Outer half shell of a toy robot's left upper arm, with the elbow's hinge. Datum: seam plane and shoulder pivot; the elbow axis crosses 33.4 below. Sizes in mm.

- Shoulder stem: 7 square neck, entering from above. It has a flange 10.2 wide and 1.4 thick, top at 14.55 below, and a tail 8.8 wide down to 24 below. It must not turn or pull out.
- Forearm knuckle: 15.7 dia, 5 each side of the seam, bore 6.85 here and 6.65 inside. Two windows in its outer face, radius 6.1, span 120° each; the elbow bends 0 to 60°.
- A rubber ring presses the knuckle outward with about 25 N.
- Inner half: sockets 4.15 dia for screw bosses, on the elbow axis (6.0 inward) and 6.2 behind/21 below (0.85 inward).
- 67 N pull along the arm.
- 100,000 a year.

The elbow's journal belongs to one half only, so that its size doesn't depend on how two halves meet. I put it here, in an ABS shell with 1.6 mm walls that draws outward.

The journal is about 6.6 mm thick and crosses the whole knuckle. Its tip enters the inner half and takes a screw along its axis, so it is held at both ends. The 67 N pull gives 67 × 10 / 4 = 168 N mm, about 6.4 MPa even where it is hollow.

The knuckle is pressed against a flat rim 5 mm from the seam. Two lugs, each 60° wide and 5.8 mm in radius, stand 3 mm into its 120° windows and leave exactly 60° of travel.

The hub is cored from outside. With the lugs on solid wedges, about 5 mm thick against walls of 1.6, and a journal wall of 2.5 mm all along, the visible face would sink, with voids behind it. So one 1.6 mm floor, 5.2 to 6.8 mm from the seam, carries the journal and the lugs, with a recess 12 mm wide outside it. The barrel's wall is 1.3 to 2.1 mm thick, and the raised ring edges the recess, 0.4 mm wide at its top. From the recess a 3.4 mm hole runs up the journal to 1 mm from the seam, and the screw's bore ends 5.4 mm deep. The journal has 1.6 mm walls along that hole; what sink the lugs still cause lies down in the recess. Round the screw the journal stays 2.5 mm thick and may sink, out of sight but in the bearing; so the mould's hole for it starts small, and is opened after the first shots until the journal fits its 6.65 bore.

At the top, half of a 7 mm square opening grips the stem's neck, and the roof above its flange takes the pull. A rib stops the tail 0.1 mm from its flank. A second screw boss stands behind the tail, tied to the shell by a web. No screw shows outside.

The part in FreeCAD (millimetres):

```python
"""Upper arm outer left."""

import math
import FreeCAD as App
import Part
from FreeCAD import Vector

WALL = 1.6
FLANK = 3  # degrees that a shell's flanks lean in from the seam
DRAFT = 0.7  # degrees on bosses, ribs and bores
PLAY = 0.2
DEEP = 45  # a boss or rib this long is sure to reach the shell
SCREW_SIZE, SCREW_PILOT, SCREW_BOSS = 2.0, 1.62, 4.0
SPIGOT = 0.8  # a screw boss enters the other half this far
HUB_RING = 0.9
STEM_NECK = 7
STEM_TAIL = (4.4, 2.75, -24)  # half across, half along, end
UPPER_ARM_ROWS = [(-27, -9.5, 10, 12.2), (-19.3, -13.8, 10, 12.2), (-15.2, -11.4, 8.6, 9.8), (-12.8, -7.3, 6.8, 6.4)]
UPPER_ARM_TOP = UPPER_ARM_ROWS[-1][0]
UPPER_ARM_SCREW, UPPER_ARM_JOINT = (6.2, -21), SPIGOT + 0.05
ELBOW_DROP, ELBOW_BARREL, ELBOW_OUTER, KNUCKLE_HALF = 33.4, 16, 11.6, 5
ELBOW_JOURNAL = 6.6  # the mould's hole for it starts smaller, and is opened until the journal fits
ELBOW_LUG = (5.8, 60, 3)
ELBOW_RECESS, ELBOW_CORE = 12, (3.4, 1)  # width of the recess in the hub; width of the journal's hole, and how near the seam it ends
ELBOW_BORE = 5.4  # depth of the journal's bore for the screw
ELBOW_JOINT = KNUCKLE_HALF + PLAY + SPIGOT  # the screw seats hard here
X = Vector(1, 0, 0)


def tan(angle):
    return math.tan(math.radians(angle))


def limb_section(at, front, rear, high, nose, tail, crown=0.5, blend=2.0):
    """Half a limb from its front seam to its rear seam; nose and tail are its bevels (along, up)."""
    left, right = front + (high - nose[1]) * tan(FLANK), rear - (high - tail[1]) * tan(FLANK)
    a, b = left + nose[0], right - tail[0]
    return at, [
        (front, 0, 0),
        (left, high - nose[1], blend),
        (a, high - crown, blend),
        ((a + b) / 2, high, 0),
        (b, high - crown, blend),
        (right, high - tail[1], blend),
        (rear, 0, 0),
    ]


def skin(rows, inset=0.0, creases=(), lean=(2, 2)):
    """A half body lofted through rows, standing on its seam plane; inset shrinks it by a wall.

    It is smooth but for the rows named in creases. Its ends lean in by lean degrees."""
    slope = {0: tan(lean[0]), len(rows) - 1: -tan(lean[1])}
    net = [[Vector(at + slope.get(i, 0) * v, u, v) for u, v, _ in points] for i, (at, points) in enumerate(rows)]
    count, width = len(net), len(net[0])
    facing = {}
    for i in range(count - 1):
        for j in range(width - 1):
            normal = (net[i + 1][j + 1] - net[i][j]).cross(net[i + 1][j] - net[i][j + 1])
            normal.normalize()
            facing[i, j] = normal

    def sunk(i, j):
        normals = [facing[k, m] for k in (i - 1, i) for m in (j - 1, j) if (k, m) in facing]
        end = inset if i == 0 else -inset
        move = Vector(0, 0, 0)
        for _ in range(25):
            step = Vector(0, 0, 0)
            for n in normals:
                step = step + n * (inset - n.dot(move))
            move = move + step * (1.0 / len(normals))
            if j in (0, width - 1):
                move.z = 0
            if i in slope:
                move.x = end + slope[i] * move.z
        return net[i][j] + move

    def curve(i):
        points = [sunk(i, j) for j in range(width)] if inset else net[i]
        poles = []
        for j, (point, (*_, blend)) in enumerate(zip(points, rows[i][1])):
            if blend:
                before, after = points[j - 1] - point, points[j + 1] - point
                back = min(max(blend - 0.5 * inset, 0.4 * blend), 0.4 * before.Length, 0.4 * after.Length)
                before.normalize()
                after.normalize()
                poles += [point + before * back, point, point + after * back]
            else:
                poles.append(point)
        knots = [float(k) for k in range(len(poles) - 2)]
        mults = [4] + [1] * (len(poles) - 4) + [4]
        spline = Part.BSplineCurve()
        spline.buildFromPolesMultsKnots([Vector(p.z, p.y, p.x) for p in poles], mults, knots, False, 3)
        return spline.toShape()

    curves, breaks = [curve(i) for i in range(count)], [0, *creases, count - 1]
    walls = []
    for a, b in zip(breaks, breaks[1:]):
        walls += Part.makeLoft([Part.Wire([c]) for c in curves[a : b + 1]], False, b == a + 1, False, 8).Faces
    chords = [Part.makeLine(c.Vertexes[0].Point, c.Vertexes[-1].Point) for c in (curves[0], curves[-1])]
    ends = [Part.Face(Part.Wire([c, chord])) for c, chord in zip((curves[0], curves[-1]), chords)]
    seam = [edge for face in walls for edge in face.Edges if abs(edge.CenterOfMass.x) < 1e-4]
    base = Part.Face(Part.Wire(Part.sortEdges([*seam, *chords])[0]))
    shell = Part.Compound([*walls, *ends, base])
    shell.sewShape()
    return Part.Solid(shell.Shells[0])


def turned(at, *steps):
    """A body of revolution through steps (height along axis, diameter)."""
    return ring(at, (steps[0][0], 0), *steps, (steps[-1][0], 0))


def post(at, diameter, start, end, draft=0.0):
    """A round post of that diameter at start, which widens toward end by draft."""
    return turned(at, (start, diameter), (end, diameter + 2 * abs(end - start) * tan(draft)))


def oblong(a0, a1, b0, b1, height, grow=0.0):
    """A rectangle across the x axis, moved outward by grow."""
    a0, a1, b0, b1 = a0 - grow, a1 + grow, b0 - grow, b1 + grow
    return Part.makePolygon([Vector(height, a, b) for a, b in [(a0, b0), (a1, b0), (a1, b1), (a0, b1), (a0, b0)]])


def slab(sides, start, end, draft):
    """An outline extruded from start to end, widening by draft."""
    return Part.makeLoft([oblong(*sides, start), oblong(*sides, end, abs(end - start) * tan(draft))], True, True)


def ring(at, *steps):
    """A hollow body of revolution with the closed profile steps (height along axis, diameter)."""
    points = [Vector(h, at[0] + d / 2, at[1]) for h, d in steps]
    return Part.Face(Part.makePolygon(points + points[:1])).revolve(Vector(0, *at), X, 360)


def taper(length):
    """What a diameter gains by draft over that length."""
    return 2 * abs(length) * tan(DRAFT)


def rib(sides, tip=0.0):
    """A rib or pad that rises from the shell and ends at tip."""
    return slab(sides, tip, tip + DEEP, DRAFT)


def screw_boss(at, tip, length=22, cored=None):
    """A boss for a tapping screw, with a lead-in; it is cored down to the shell, or only that deep."""
    bore = [(tip + 0.4, SCREW_PILOT), (tip + (cored or length), SCREW_PILOT - 0.8 * taper(cored or length))]
    solid = [(tip + cored, 0), (tip + length, 0)] if cored else []
    return ring(at, (tip, SCREW_SIZE + 0.1), *bore, *solid, (tip + length, SCREW_BOSS + taper(length)), (tip + 0.3, SCREW_BOSS), (tip, SCREW_BOSS - 0.6))


def hub_trim(at, face, outer, inner):
    """The raised ring on a hub."""
    return ring(at, (face - 0.2, outer), (face + HUB_RING, outer - 1.2), (face + HUB_RING, inner + 0.6), (face - 0.2, inner))


ELBOW = (0, -ELBOW_DROP)


def arm_skin(rows, inset, creases, blend):
    sections = [limb_section(z, front, rear, outer, ((rear - front) / 6, 4.2), ((rear - front) / 6, 4.2), 0.4, blend) for z, front, rear, outer in rows]
    return skin(sections, inset, creases=creases, lean=(DRAFT, DRAFT))


def upper_arm_form(inset=0.0):
    barrel = turned(
        ELBOW,
        (0, ELBOW_BARREL + 0.2 - 2 * inset),
        (ELBOW_OUTER - 2.6, ELBOW_BARREL - 0.1 - 2 * inset),
        (ELBOW_OUTER - 2.6 + 0.4, ELBOW_BARREL - 1 - 2 * inset),
        (ELBOW_OUTER - inset + 0.01, ELBOW_BARREL - 1.4 - 2 * inset),
    )
    return arm_skin(UPPER_ARM_ROWS, inset, (1,), 2.5).fuse(barrel)


def upper_arm_openings():
    neck, rim = STEM_NECK / 2, KNUCKLE_HALF
    knuckle = post(ELBOW, ELBOW_BARREL + 0.5, rim, -1, DRAFT)
    mouth = slab((-5.4, 5.4, -ELBOW_DROP, UPPER_ARM_ROWS[0][0] + WALL + 0.6), rim, -1, DRAFT)
    return [knuckle.fuse(mouth).removeSplitter(), slab((-neck, neck, UPPER_ARM_TOP - WALL - 0.3, 0), neck, -1, DRAFT)]


def tail_rest():
    return rib((-1.3, 1.3, STEM_TAIL[2] - 1.8, STEM_TAIL[2] + 3), STEM_TAIL[0] + 0.1)


def elbow_sector(at, start, end, radius, low, high):
    """What lies between two angles of a ring round the elbow's screw boss."""
    points = [Vector(h, at[0] + r, at[1]) for h, r in [(low, 2.2), (low, radius), (high, radius), (high, 2.2), (low, 2.2)]]
    centre = Vector(0, *at)
    return Part.Face(Part.makePolygon(points)).revolve(centre, X, end - start).rotated(centre, X, start)


def make_upper_arm_outer_left():
    """Its journal runs through the forearm's knuckle, and its two lugs limit the elbow. Hub and journal are cored from outside."""
    radius, wide, deep = ELBOW_LUG
    tip, floor = -ELBOW_JOINT, KNUCKLE_HALF + 0.2
    form = upper_arm_form()
    arm = form.fuse(hub_trim(ELBOW, ELBOW_OUTER - 0.3, ELBOW_BARREL - 2, 11))  # the recess trims its inside
    web = rib((UPPER_ARM_SCREW[0] + 1.3, 11, UPPER_ARM_SCREW[1] - 1.2, UPPER_ARM_SCREW[1] + 1.2), 0.2)
    plug = post(ELBOW, ELBOW_BARREL - 2, floor, ELBOW_OUTER)  # the recess leaves the hub's floor and wall of it
    arm = arm.cut(upper_arm_form(WALL).cut([web, tail_rest(), plug]))
    # the lowered form trims the boss within the thickness of the wall
    boss = screw_boss(UPPER_ARM_SCREW, -UPPER_ARM_JOINT).common(form.translated(Vector(-1, 0, 0)))
    arm = arm.fuse(boss)
    arm = arm.cut(upper_arm_openings())
    core = screw_boss(ELBOW, tip, ELBOW_OUTER - 1 - tip, ELBOW_BORE)
    journal = ring(ELBOW, (0.5 - KNUCKLE_HALF, 3.8), (ELBOW_OUTER - 1, 3.8), (ELBOW_OUTER - 1, ELBOW_JOURNAL + 0.2), (0.5 - KNUCKLE_HALF, ELBOW_JOURNAL - 0.2))
    lugs = [elbow_sector(ELBOW, middle - wide / 2, middle + wide / 2, radius, KNUCKLE_HALF - deep, floor) for middle in (0, 180)]
    arm = arm.fuse([core, journal, *lugs])
    arm = arm.cut([post(ELBOW, ELBOW_RECESS, ELBOW_OUTER + 1, floor + WALL, -DRAFT), post(ELBOW, *ELBOW_CORE, ELBOW_OUTER, DRAFT)])
    return arm.removeSplitter()


result = make_upper_arm_outer_left()
Part.show(result)
```
